- Closes the oil filling hole in the roof of a pump's aluminium casing. The user opens it about once a year, with a coin or a screwdriver, and must find it at a glance.
- Hole: M14 x 1.5, threaded through about 6 mm of metal and open below, in a flat round seat 21 mm across.
- Seal: O-ring 14 x 1.5 mm, FKM, lying on that seat. It must not be crushed, however hard the plug is turned.
- Inside: oil mist up to 80 °C, at 0.5 bar over atmosphere.
- 4,000 a year.

The pressure is harmless: 0.05 MPa on the 17 mm outside the ring is 11 N. So the plug can be plastic, and I mould it in red PA6-GF30, which stands warm oil and needs no paint to be seen.

The ring lies in a recess 1.15 mm deep under the head. When the head's rim meets the seat, the ring is squeezed by 0.35 mm, or 23%, and further turning can't crush it. The head is 20 mm across, which leaves a 1 mm rim around the recess and fits the 21 mm seat.

The thread is 7 mm long. A tapered hole of about 8 mm runs up its middle, so the wall is near 2 mm at the thread's root and doesn't sink as it cools. The slot in the head is 2.2 mm wide and 2 mm deep, with another 2 mm of plastic between it and the hollow. A threaded sleeve in the mould forms the thread and unscrews.

The part in CadQuery (millimetres):

```python
"""Filler plug."""

import cadquery as cq

RING_DEPTH = 1.15
FILLER_D = 20
FILLER_H = 5.5
FILLER_THREAD = 14
FILLER_L = 7


def make_filler_plug():
    plug = (
        cq.Workplane("XZ")
        .polyline([(0, 0), (FILLER_D / 2, 0), (FILLER_D / 2 - 0.2, FILLER_H), (0, FILLER_H)])
        .close()
        .revolve(360, (0, 0), (0, 1))
        .edges(">Z")
        .fillet(1)
    )
    # O-ring groove
    groove = cq.Workplane("XY").circle(FILLER_THREAD / 2 + 2).extrude(RING_DEPTH, taper=2)
    thread = (
        cq.Workplane("XY", origin=(0, 0, -FILLER_L))
        .circle(FILLER_THREAD / 2)
        .extrude(FILLER_L + RING_DEPTH)
    )
    # hollow
    hollow = (
        cq.Workplane("XZ")
        .polyline([(0, -FILLER_L), (4.3, -FILLER_L), (4, 1.5), (0, 1.5)])
        .close()
        .revolve(360, (0, 0), (0, 1))
    )
    return (
        plug.cut(groove)
        .union(thread)
        .cut(hollow)
        .copyWorkplane(cq.Workplane("XY", origin=(0, 0, FILLER_H)))
        .rect(2.2, 14)
        .cutBlind(-2, taper=3)
    )


result = make_filler_plug()
```
